A drone's flight electronics sit in an upright box that flies in rain; this part closes the box and carries the satellite mast. Take the centre of the box's rim as datum. The rim measures 38 x 138 mm outside with 6 mm corners and has 2 mm walls. Pilot holes for 2.9 mm tapping screws lie at x ±13.5, y ±63.5 mm, in round bosses of 4.5 mm radius. The mast is a 16 x 14 mm carbon tube standing at x = 9 mm, and a 2.5 mm cable runs up inside it. A careless hand may push 20 N sideways at its head, 180 mm above the rim. We build 100 a year.

Lid, drip edge and mast foot make one awkward shape, and 100 a year don't repay a mould. I print it in PA12 powder, which needs no supports.

A skirt 1.3 mm thick hangs 4 mm down outside the box with 0.3 mm of play, so rain drips off below the joint. A 2 mm rib, 3 mm deep, locates the lid inside the walls and stops short of the screw bosses.

The mast stands in a socket 20 mm deep and 16.4 mm wide, which leaves a 0.2 mm glue line. Its boss is 20 mm across. The 20 N push gives 20 x 173 = 3.5 N m at the boss's foot, or about 8 MPa on 430 mm³, low for this nylon. A 10 mm hole under the tube passes the cable and leaves a ledge for the tube to stand on. The plate is 7 mm thick, with 3.4 mm screw holes.

CAD program (CadQuery, mm):

```python
"""Avionics lid. Its skirt sheds rain past the joint, and its boss is the foot of the mast."""

import cadquery as cq

PRINT_BOND = 0.2
BOX_X = 69
BOX_D = 38
BOX_W = 138
BOX_WALL = 2
BOX_CORNER = 6
BOX_LID = 7
DRIP_T, DRIP_H, DRIP_PLAY = 1.3, 4, 0.3
BOX_SCREWS = [(sx * 13.5, sy * 63.5) for sx in (-1, 1) for sy in (-1, 1)]
MAST_X = 78
MAST_D = 16
MAST_BORE = 14
MAST_FOOT_D = 20
MAST_FOOT = 18


def rounded(width, length, height, radius):
    return cq.Workplane("XY").rect(width, length).extrude(height).edges("|Z").fillet(radius)


out = DRIP_PLAY + DRIP_T
lid = (
    rounded(BOX_D + 2 * out, BOX_W + 2 * out, BOX_LID + DRIP_H, BOX_CORNER + out)
    .translate((0, 0, -DRIP_H))
    .faces(">Z")
    .edges()
    .fillet(2)
)
recess = rounded(BOX_D + 2 * DRIP_PLAY, BOX_W + 2 * DRIP_PLAY, -DRIP_H, BOX_CORNER + DRIP_PLAY)
rim = rounded(BOX_D - 2 * BOX_WALL - 0.6, BOX_W - 26, -3, 2).cut(
    rounded(BOX_D - 4 * BOX_WALL - 0.6, BOX_W - 26 - 2 * BOX_WALL, -3, 1)
)
boss = (
    cq.Workplane("XY")
    .center(MAST_X - BOX_X, 0)
    .circle(MAST_FOOT_D / 2)
    .extrude(BOX_LID + MAST_FOOT)
)

result = (
    lid.cut(recess)
    .union(rim)
    .union(boss)
    .faces(">Z")
    .workplane(origin=(MAST_X - BOX_X, 0, 0))
    .cboreHole(MAST_BORE - 4, MAST_D + 2 * PRINT_BOND, MAST_FOOT + 2)
    .faces(">Z")
    .workplane(origin=(0, 0, 0))
    .pushPoints(BOX_SCREWS)
    .hole(2 * 1.7)
)
```
